This part carries and drives a pair of rear wheels on a toy truck. Measure along the wheel axis from the driving pinion's mid-plane, outward positive.

- Pinion: 8 teeth, module 1, profile shift +0.45, 7 mm wide, 16 mm above the wheel axis. The reduction is 3:1.
- Two plain bearings of 8.5 mm bore, 7.8 mm wide, centred at -8 and -16 mm.
- A frame beam has its face at -36.1 mm. A 4.8 mm cross axle with a head behind that beam runs out through the wheels, and must hold this part in.
- The inner rim's face is at +12.1 mm. It has six pin holes on an 8 mm radius, and a 7.3 mm boss that reaches in to +4.1 mm.
- The outer tyre's middle is at +64 mm, and may carry 15 N alone.

Drive torque is up to 0.45 N m, at about 60 rpm, dry and dusty. We need 40,000 a year.

The overhang decides this part. 15 N acts 68 mm outside the spindle's root, so the moment is 1.0 N m. An 8.4 mm spindle with a bore of about 5.5 mm there has a section modulus near 47 mm³ and sees 22 MPa, which acetal stands.

Flange, gear and spindle are one moulding, so the torque crosses no joint before the rim. The gear has 24 teeth. Its shift of -0.45 cancels the pinion's and keeps the 16 mm centres. It is cored out behind a 2 mm web, to avoid a thick lump.

The 23.4 mm flange has six pin holes to match the rim. Three pins would carry 0.45 N m / 8 mm / 3 = 19 N each. A 7.55 mm recess takes the rim's boss. The bore clears the centre axle except over the last 7.8 mm, where a cross hole grips it and so holds the hub in.

The model, in build123d:

```python
"""Wheel hub. Flange, final gear and hollow spindle in one: three pins take the torque to the rim, and the spindle carries the twin wheel's overhang.

The wheel axis is z, outward positive; z = 0 lies 8 mm outward of the driving pinion's mid-plane."""

import math
from functools import cache
from build123d import *

PITCH = 8  # one stud; every hole, pin and axle mates with the 8 mm studless building standard
THICK = 7.8  # along a hole
HOLE = 4.9
COUNTERBORE = 6.1
COUNTERBORE_DEEP = 0.8
DRAFT = 0.6  # degrees
SLOPE = math.tan(math.radians(DRAFT))
HALF = THICK / 2
SHOULDER = HALF - COUNTERBORE_DEEP  # where a pin's lip catches
CROSS_HOLE = 4.72  # grips the tips of an axle's arms
CROSS_HOLE_ARM = 1.84
SLEEVE = 7.3  # bushes, joiners and connectors
MODULE = 1
PRESSURE_ANGLE = math.radians(20)
BACKLASH = 0.16  # of a module
GEAR_WEB = 1.6
RIM_HUB = 23.4
SPOKES = 6
HUB_TEETH = 24
HUB_SHIFT = 0.45  # of a module, from the hub's teeth to the pinion's
HUB_GEAR = (-11.2, -5)  # its teeth, from and to
HUB_NECK = 10
HUB_JOURNAL = 8.4
HUB_BORE = 5.7  # clears the centre axle
HUB_LONG = 6  # studs
LOW = (Align.CENTER, Align.CENTER, Align.MIN)
X = Vector(1, 0, 0)
Z = Vector(0, 0, 1)


def turned(outline):
    """A body of revolution about z from (radius, z) corners."""
    with BuildPart() as body:
        with BuildSketch(Plane.XZ):
            with BuildLine():
                Polyline(outline, close=True)
            make_face()
        revolve(axis=Axis.Z)
    return body.part


def tapered(d, wide_at, narrow_at):
    """A round boss or core with draft, d across at its wide end."""
    return turned([(0, wide_at), (d / 2, wide_at), (d / 2 - SLOPE * abs(wide_at - narrow_at), narrow_at), (0, narrow_at)])


def mitred(sketch, wide_at, narrow_at):
    """Likewise, for a sketch with inside corners: they stay sharp."""
    way = Z if narrow_at > wide_at else -Z
    with BuildPart() as body:
        extrude(Plane.XY.offset(wide_at) * sketch, abs(narrow_at - wide_at), dir=way)
        draft(body.faces().filter_by(Plane.XY, reverse=True), Plane(Z * wide_at, z_dir=way), DRAFT)
    return body.part


@cache
def side_hole(inner=-3.3, outer=4):
    """A pin hole that one side core forms, from +z."""
    mouth = COUNTERBORE / 2 - 0.02
    return turned([(0, inner), (HOLE / 2, inner), (HOLE / 2 + SLOPE * (SHOULDER - inner), SHOULDER), (mouth, SHOULDER), (mouth + 2 * SLOPE * (outer - SHOULDER), outer), (0, outer)])


def cross(d, arm):
    with BuildSketch() as section:
        Rectangle(d + 1, arm)
        Rectangle(arm, d + 1)
        Circle(d / 2, mode=Mode.INTERSECT)
    return section.sketch


@cache
def cross_core(mouth, end):
    """Half a cross hole along z, narrowing from its mouth."""
    grow = 2 * SLOPE * abs(mouth - end)
    return mitred(cross(CROSS_HOLE + grow, CROSS_HOLE_ARM + grow), mouth, end)


def half_tooth(radius, teeth, module, shift=0.0, play=BACKLASH):
    """Half the angle that an involute tooth takes up at this radius."""
    base = module * teeth / 2 * math.cos(PRESSURE_ANGLE)
    roll = math.acos(min(base / radius, 1))
    thick = math.pi / 2 + 2 * shift * math.tan(PRESSURE_ANGLE) - play / 2
    return thick / teeth + math.tan(PRESSURE_ANGLE) - PRESSURE_ANGLE - math.tan(roll) + roll


def toothed(teeth, flank):
    """A ring of teeth, the first on +x, from (radius, half angle) at the root, the middle and the tip of a flank."""
    with BuildSketch() as wheel:
        with BuildLine():
            for k in range(teeth):
                at = 2 * math.pi * k / teeth
                rising, falling, following = ([(r * math.cos(a + way * half), r * math.sin(a + way * half)) for r, half in flank] for a, way in ((at, -1), (at, 1), (at + 2 * math.pi / teeth, -1)))
                ThreePointArc(rising)
                Line(rising[2], falling[2])
                ThreePointArc(falling[::-1])
                Line(falling[0], following[0])
        make_face()
    return wheel.sketch


def spur_teeth(teeth, module, shift=0.0, tip=0.9, root=1.2, play=BACKLASH):
    low, high = module * (teeth / 2 + shift - root), module * (teeth / 2 + shift + tip)
    return toothed(teeth, [(r, half_tooth(r, teeth, module, shift, play)) for r in (low, (low + high) / 2, high)])


HUB_HOLES = [(tuple(X.rotate(Axis.Z, 360 * k / SPOKES)), Z) for k in range(SPOKES)]  # in the hub's flange and in the rim

inner, outer = HUB_GEAR
shoulder, end = -PITCH - HALF, (1 - HUB_LONG) * PITCH - HALF
with BuildPart() as hub:
    add(tapered(RIM_HUB, -SHOULDER, HALF))
    with Locations([Vector(cell) * PITCH for cell, _ in HUB_HOLES]):
        add(side_hole(), mode=Mode.SUBTRACT)
    with Locations((0, 0, shoulder)):
        Cylinder(HUB_NECK / 2, -SHOULDER - shoulder, align=LOW)
    teeth = Rot(0, 0, 180 / HUB_TEETH) * spur_teeth(HUB_TEETH, MODULE, -HUB_SHIFT, tip=0.95, root=1.1)
    extrude(Plane.XY.offset(inner) * teeth, outer - inner)
    with BuildPart(mode=Mode.SUBTRACT):  # cores the gear out
        add(tapered(MODULE * (HUB_TEETH - 3.1) - 2 * GEAR_WEB, inner, outer - 2))
        add(tapered(HUB_NECK + 0.2, outer - 2, inner), mode=Mode.SUBTRACT)
    add(tapered(HUB_JOURNAL, shoulder, end))
    add(tapered(SLEEVE + 0.25, HALF, -PITCH / 2 - 0.1), mode=Mode.SUBTRACT)  # takes the rim's boss
    add(tapered(HUB_BORE, -PITCH / 2, end + THICK), mode=Mode.SUBTRACT)
    add(cross_core(end, end + THICK), mode=Mode.SUBTRACT)

result = hub.part
```
